- Goes under the screw heads that hold a wrist servo's horn to one arm of a fork.
- Datum: the fork arm's outer face and the joint's axis.
- The fork arm is 3 mm thick and 21 mm wide, with a rounded end about the axis. It has a 6.3 mm centre hole and four 2.3 mm holes on a 12 mm circle.
- The horn lies against the arm's inner face. Its plastic pilot holes take 3 mm of screw at most.
- The screws are 2 x 8 mm tapping screws with heads 3.8 mm across and 1.6 mm high.
- The joint's stall torque is 0.62 N·m.
- Indoor use; 5 a year.

Through the fork arm alone, an 8 mm screw would enter the horn by 5 mm, and 3 mm is the limit. The cap takes up the difference. It is 3 mm thick with 0.8 mm recesses for the heads, so 2.2 mm of cap and 3 mm of fork leave 2.8 mm of screw in the horn.

At stall the four screws carry 0.62 / (4 x 0.006) = 26 N each. The cap joins their heads in one piece and spreads their pressure over the printed arm.

A diameter of 20 mm stays inside the arm's rounded end. There is a 4 mm hole in the centre, and four more 2.3 mm holes stand between the screws on a 14 mm circle. The outer edge is chamfered by 0.5 mm.

As a flat disc it prints solid in PLA with its recesses up, without supports.

CAD program (build123d, mm):

```python
"""Wrist cap."""

import math
from build123d import *

XC_HORN_PCD = 12
WRIST_CAP_D, WRIST_CAP_T, WRIST_CAP_SINK, WRIST_CAP_HOLES_PCD = 20, 3, 0.8, 14
M2_CLEAR = 2.3
M2_HEAD_CLEAR = 4.4
UP = (Align.CENTER, Align.CENTER, Align.MIN)


def circle_of(diameter, count=4, start=0):
    angles = [math.radians(start + 360 * k / count) for k in range(count)]
    return [(diameter / 2 * math.cos(a), diameter / 2 * math.sin(a)) for a in angles]


def at_height(points, z):
    return [(x, y, z) for x, y in points]


with BuildPart() as cap:
    Cylinder(WRIST_CAP_D / 2, WRIST_CAP_T, align=UP)
    chamfer(cap.faces().sort_by(Axis.Z)[-1].edges(), 0.5)
    with BuildSketch():
        Circle(2)
        with Locations(*circle_of(WRIST_CAP_HOLES_PCD, start=45)):
            Circle(M2_CLEAR / 2)
    extrude(amount=WRIST_CAP_T, mode=Mode.SUBTRACT)
    with Locations(*at_height(circle_of(XC_HORN_PCD), WRIST_CAP_T)):  # the XC330's horn takes 3 mm of screw at most
        CounterBoreHole(M2_CLEAR / 2, M2_HEAD_CLEAR / 2, WRIST_CAP_SINK)

result = cap.part
```
